- Carries the turning suction cup of a small robot's tool and keeps its load off the servo that turns it.
- Datum: the servo housing's face, on the output axis; z toward the cup.
- Housing: x −24 to 17, 14.5 to each side; holes for 2.2 mm tapping screws at x −20.5 and 13, y ±11.
- Servo above the face: ears 32.3 × 12.2 × 2.5, centred at x −5.3; case 22.8 × 12.2 on the same centre, up to z 6.8; gear collar up to z 10.8, reaching back to x −9.4.
- Spindle: Ø15, in two flanged bearings 15 × 21 × 4, flanges Ø23 × 0.8, outer faces at z 16 and 28.
- A set screw on the spindle at z 12.7 must be reached from +x with a key.
- A hose nipple sweeps round above z 29.5.
- Loads: 90 N along the axis; 17 N sideways at z 61.5.
- 100 a year, indoors.

Sideways force at the cup is what would hurt the servo. With the bearings' middles 8 mm apart, 17 N at the lip becomes 17 × 43.5 / 8 = 92 N on one of them. Spread over its seat that is under 2 MPa, so printed PA12 will do.

Both bearings share one straight bore of 20.99 mm, reamed in a single pass, which keeps them in line. Their flanges bear on the two ends of the seat, at z 16.8 and 27.2, so no inner shoulder is needed. The tower round them is Ø28, with 3.5 mm of wall, and ends below the nipple.

Under the seat the bore widens to 23.6 mm for the lower flange, the spindle's end and a servo screw. A pocket fits over the ears with 0.25 mm a side, and a hump 13 mm high covers the gear collar.

A 3 mm hole at z 12.7 admits the set screw and its key. The 4.5 mm flange follows the housing's outline and takes the four screws.

The part in FreeCAD (millimetres):

```python
"""Tool head."""

import FreeCAD as App
import Part
from FreeCAD import Vector

CLEAR_22 = 2.4
PRINT_PLAY = 0.25  # on each side, where something goes into a printed piece
BEARING_PRESS = 0.01
LEAD = 0.3  # lead-in chamfers
SHOULDER_BEARING = (15, 21, 4)
SHOULDER_SEAT = SHOULDER_BEARING[1] - BEARING_PRESS
SHOULDER_FLANGE = (23, 0.8)
TOOL_X = (-24, 17)
TOOL_Y = 14.5
TOOL_R = 3
HEAD_FLANGE, HEAD_HUMP, HEAD_ROOM, HEAD_SCREWS = 4.5, (8.2, 13), 23.6, [(x, s * 11) for x in (-20.5, 13) for s in (-1, 1)]
SERVO = (22.8, 12.2, 15.9, 6.8)
SERVO_AXIS = 6.1
SERVO_EARS = 32.3
SERVO_EAR_T = 2.5
SERVO_COLLAR = 10.8
SPLINE_SCREW_Z = 12.7
SPINDLE_FLANGE = SHOULDER_FLANGE
SPINDLE_SEAT = SHOULDER_SEAT
SPINDLE_SPAN = (16, 28)
HEAD_Z = (SPINDLE_SPAN[0] + SPINDLE_FLANGE[1], SPINDLE_SPAN[1] - SPINDLE_FLANGE[1])


def rims(shape, d):
    """The round edges of this diameter."""
    return [e for e in shape.Edges if isinstance(e.Curve, Part.Circle) and abs(2 * e.Curve.Radius - d) < 0.005]


def span(x, y, z):
    """A block between limits in x, y and z."""
    return Part.makeBox(x[1] - x[0], y[1] - y[0], z[1] - z[0], Vector(x[0], y[0], z[0]))


def bore(d, start, way, length):
    """A cylinder from start along way."""
    return Part.makeCylinder(d / 2, length, Vector(*start), Vector(*way))


SERVO_MID = SERVO_AXIS - SERVO[0] / 2

(shoulder, top), (hump_y, hump_top), wide = HEAD_Z, HEAD_HUMP, SERVO[1] + 2 * PRINT_PLAY

flange = span(TOOL_X, (-TOOL_Y, TOOL_Y), (0, HEAD_FLANGE))
flange = flange.makeFillet(TOOL_R, [e for e in flange.Edges if e.BoundBox.ZLength > HEAD_FLANGE / 2])
hump = span((TOOL_X[0], 0), (-hump_y, hump_y), (0, hump_top))
head = flange.multiFuse([hump, Part.makeCylinder(TOOL_Y - 0.5, top)]).removeSplitter()

head = head.cut(Part.makeCylinder(SPINDLE_SEAT / 2, top))
head = head.cut(Part.makeCylinder(HEAD_ROOM / 2, shoulder)).removeSplitter()
head = head.makeChamfer(LEAD, rims(head, SPINDLE_SEAT))

ears = SERVO_EARS / 2 + PRINT_PLAY
head = head.cut(span((SERVO_MID - ears, SERVO_MID + ears), (-wide / 2, wide / 2), (0, SERVO_EAR_T + 0.5)))
head = head.cut(span((SERVO_MID - ears, 0), (-wide / 2, wide / 2), (0, SERVO_COLLAR + 0.5)))
head = head.cut(bore(3, (0, 0, SPLINE_SCREW_Z), (1, 0, 0), TOOL_Y))  # for the set screw and its key
for x, y in HEAD_SCREWS:
    head = head.cut(bore(CLEAR_22, (x, y, 0), (0, 0, 1), HEAD_FLANGE))

result = head.removeSplitter()
Part.show(result)
```
